Needed 20,000 times a year: the wheel that takes the drive of a servo's second-to-last reduction, running in grease at up to 190 rpm and loaded with 65 N at its teeth when the servo stalls. A hardened steel pinion of 12 teeth, module 0.3 and shift +0.4, drives it on 9.0 mm centres; measured down from the bush face above the wheel, that pinion's teeth run from 0.1 to 2.5 mm. It sits on a 13-tooth stub of module 0.4 and shift +0.4, turned to 5.6 mm across its tips, from 0.1 to 2.1 mm, while the next gear's top lies at 2.5 mm and its 6.8 mm collar stands 11.0 mm from the wheel's axis.

Contact stress decides the material. On about 1.9 mm of shared face, 65 N gives some 1,300 MPa between steel and brass, far past what brass bears. Steel on steel is stiffer and sees about 1,600 MPa, so the wheel is 42CrMo4, hardened to 47 HRC after cutting.

It is a flat disc, turned, broached and then hobbed on the broached hole, so that teeth and hole share an axis. The 9.0 mm centres give 48 teeth. With a shift of -0.45 the wheel is 14.7 mm across and passes the collar by 0.24 mm.

The face is 2.0 mm wide, the full length of the stub, and stays 0.4 mm above the next gear.

The hole copies the stub's 13 teeth and is 0.03 mm tight. Its flanks carry the torque and its rounded tips centre the wheel, so no key is needed. Its roots lie at 4.9 mm across, clear of the stub's root fillets, which reach out to 4.84 mm. At 4.7 mm across, their corners would cut about 0.02 mm into those fillets.

The part in CadQuery (millimetres):

```python
"""Third wheel. z = 0 is its underside, 2.1 mm below the bush face, and z runs up towards the bush."""

import math
import cadquery as cq


class Gear:
    def __init__(self, module, teeth, shift):
        self.module, self.teeth, self.shift = module, teeth, shift


SHIFT, BACKLASH, PRESSURE = 0.4, 0.015, 20  # each tooth is thinned by the backlash
WHEEL_SHIFT = -0.45                         # more than the pinions gain, so that the teeth run free on moulded centres
ROOT_FILLET = 0.4                           # in modules
THIRD_WHEEL = Gear(0.3, 48, WHEEL_SHIFT)
THIRD_PINION = Gear(0.4, 13, SHIFT)


def tip_d(gear):
    return gear.module * (gear.teeth + 2 + 2 * gear.shift)


def root_d(gear):
    return gear.module * (gear.teeth - 2.5 + 2 * gear.shift)


class Stub:
    def __init__(self, major, minor, press):
        self.major, self.minor, self.press = major, minor, press


LARGE_STUB = Stub(5.6, 4.9, 0.03)           # the hole's roots clear the stub's root fillets, which reach 4.84
THIRD_FACE = 2


def polar(r, angle):
    return r * math.cos(angle), r * math.sin(angle)


def half_tooth(gear, r):
    """Half the angle that an involute tooth takes up at radius r."""
    alpha = math.radians(PRESSURE)
    base = gear.module * gear.teeth / 2 * math.cos(alpha)
    at_r = math.acos(min(base / r, 1))
    thick = math.pi / 2 + 2 * gear.shift * math.tan(alpha) - BACKLASH / gear.module
    return thick / gear.teeth + math.tan(alpha) - alpha - math.tan(at_r) + at_r


def gear_outline(gear):
    """A spur gear's outline, with a tooth on +x and a fillet at each root."""
    tip, root, pitch = tip_d(gear) / 2, root_d(gear) / 2, 2 * math.pi / gear.teeth
    round_r = ROOT_FILLET * gear.module
    blend = root + round_r
    at_blend, at_tip, edges = half_tooth(gear, blend), half_tooth(gear, tip), []
    at_root = at_blend + round_r / blend
    for k in range(gear.teeth):
        a = k * pitch
        for side in (-1, 1):
            edges.append(cq.Edge.makeThreePointArc(*[polar(r, a + side * half_tooth(gear, r)) for r in (blend, (blend + tip) / 2, tip)]))
            edges.append(cq.Edge.makeTangentArc(polar(root, a + side * at_root), polar(1, a + side * (at_root - math.pi / 2)), polar(blend, a + side * at_blend)))
        edges.append(cq.Edge.makeThreePointArc(polar(tip, a - at_tip), polar(tip, a), polar(tip, a + at_tip)))
        edges.append(cq.Edge.makeThreePointArc(polar(root, a + at_root), polar(root, a + pitch / 2), polar(root, a + pitch - at_root)))
    return cq.Wire.assembleEdges(edges)


def stub_hole(gear, stub):
    """The toothed hole of a wheel: tight on the flanks of the pinion's stub, and round on its turned tips, which centre the wheel."""
    outer, inner = (stub.major - stub.press) / 2, stub.minor / 2
    flank = [inner + (outer - inner) * k / 3 for k in range(4)]
    pitch = 2 * math.pi / gear.teeth

    def on_flank(k, side, r):
        return polar(r, k * pitch + side * (half_tooth(gear, r) - stub.press / 4 / r))

    sketch = cq.Workplane("XY").moveTo(*on_flank(-1, 1, inner))
    for k in range(gear.teeth):
        for r in flank:
            sketch = sketch.lineTo(*on_flank(k, -1, r))
        sketch = sketch.threePointArc(polar(outer, k * pitch), on_flank(k, 1, outer))
        for r in reversed(flank[:-1]):
            sketch = sketch.lineTo(*on_flank(k, 1, r))
    return sketch.close()


wheel = cq.Workplane("XY").add(gear_outline(THIRD_WHEEL)).toPending().extrude(THIRD_FACE)
result = wheel.cut(stub_hole(THIRD_PINION, LARGE_STUB).extrude(THIRD_FACE))
```
